- The front plate of a gas heater; four glowing ceramic plaques shine through it.
- Datum: the plate's centre line and the casing's lower edge. The casing is 722 mm high, and its side sheets meet the plate 108 mm from the centre line.
- Plaque centres: 121, 288, 455 and 622 mm up. Each plaque is 182 × 138 mm and is pressed on from behind. A raised field of 161.6 × 125.6 mm, its corners rounded to 2 mm, stands 2 mm forward and must end flush.
- Each plaque has an M4 thermocouple, 96 mm to the right of its centre. Its bent tip reaches 24 mm back in front of the plaque, and it is fitted before the plaque.
- A drip sheet hangs on two M4 screws, 12 mm either side of the centre line and 10 mm up.
- Plaques glow at about 850 °C. 200 a year.

One plate for all four plaques keeps the windows in line, and a laser cuts it flat in a single run. It is stainless 304, 2 mm thick, because the plaques' raised fields stand 2 mm forward and must end flush.

The windows are 162 × 126 mm, which leaves 0.2 mm round each raised field. Behind them the plaque rests on 10 mm of plate at the sides, and on 6 mm above and below. Between windows 41 mm of plate remain.

A bent thermocouple won't pass through a round hole. So a 4.3 mm slot runs from each window out to the probe's place, and the probe slides in sideways before the plaque closes the window.

The plate is 224 mm wide, 4 mm past each side sheet, which gives the weld a ledge. Two 5.4 mm holes take press-in M4 nuts, as 2 mm is thin for a thread. How far the plate warps in the heat is to be tested.

The part in FreeCAD (millimetres):

```python
"""Burner frame. x = 0 is its centre line, and z = 216 the casing's lower edge; its front face lies at y = 335, and +y points to the back."""

import FreeCAD as App
import Part
from FreeCAD import Vector

Y = Vector(0, 1, 0)
SIDES = (-1, 1)
CLINCH = {4: (5.4, 7.9, 2), 6: (8.7, 11, 4)}  # self-clinching nuts: hole, body and height

HEATER_Z = (216, 938)
HEATER_PLATE_T = 2
FRAME_Y, FRAME_X = 335, 108
BURNER_PITCH = 167
BURNER_FIRST = 337
WINDOW = (162, 126)
BURNERS_Z = [BURNER_FIRST + k * BURNER_PITCH for k in range(4)]
PROBE_X = 96  # the thermocouples
APRON_SCREWS = [Vector(s * 12, FRAME_Y, 226) for s in SIDES]


def window(z):
    box = Part.makeBox(WINDOW[0], HEATER_PLATE_T, WINDOW[1], Vector(-WINDOW[0] / 2, FRAME_Y, z - WINDOW[1] / 2))
    return box.makeFillet(2, [e for e in box.Edges if e.BoundBox.YLength > HEATER_PLATE_T / 2])


def slot(z, width):
    r = width / 2
    a, b = Vector(0, FRAME_Y, z - r), Vector(PROBE_X, FRAME_Y, z - r)
    c, d = Vector(PROBE_X, FRAME_Y, z + r), Vector(0, FRAME_Y, z + r)
    edges = [
        Part.LineSegment(a, b).toShape(),
        Part.Arc(b, Vector(PROBE_X + r, FRAME_Y, z), c).toShape(),
        Part.LineSegment(c, d).toShape(),
        Part.LineSegment(d, a).toShape(),
    ]
    return Part.Face(Part.Wire(edges)).extrude(Y * HEATER_PLATE_T)


frame = Part.makeBox(2 * FRAME_X + 8, HEATER_PLATE_T, HEATER_Z[1] - HEATER_Z[0], Vector(-FRAME_X - 4, FRAME_Y, HEATER_Z[0]))
for z in BURNERS_Z:
    frame = frame.cut(window(z))
    frame = frame.cut(slot(z, 4.3))  # the thermocouple slides in from the window
for at in APRON_SCREWS:
    frame = frame.cut(Part.makeCylinder(CLINCH[4][0] / 2, HEATER_PLATE_T, at, Y))

result = frame
Part.show(result)
```
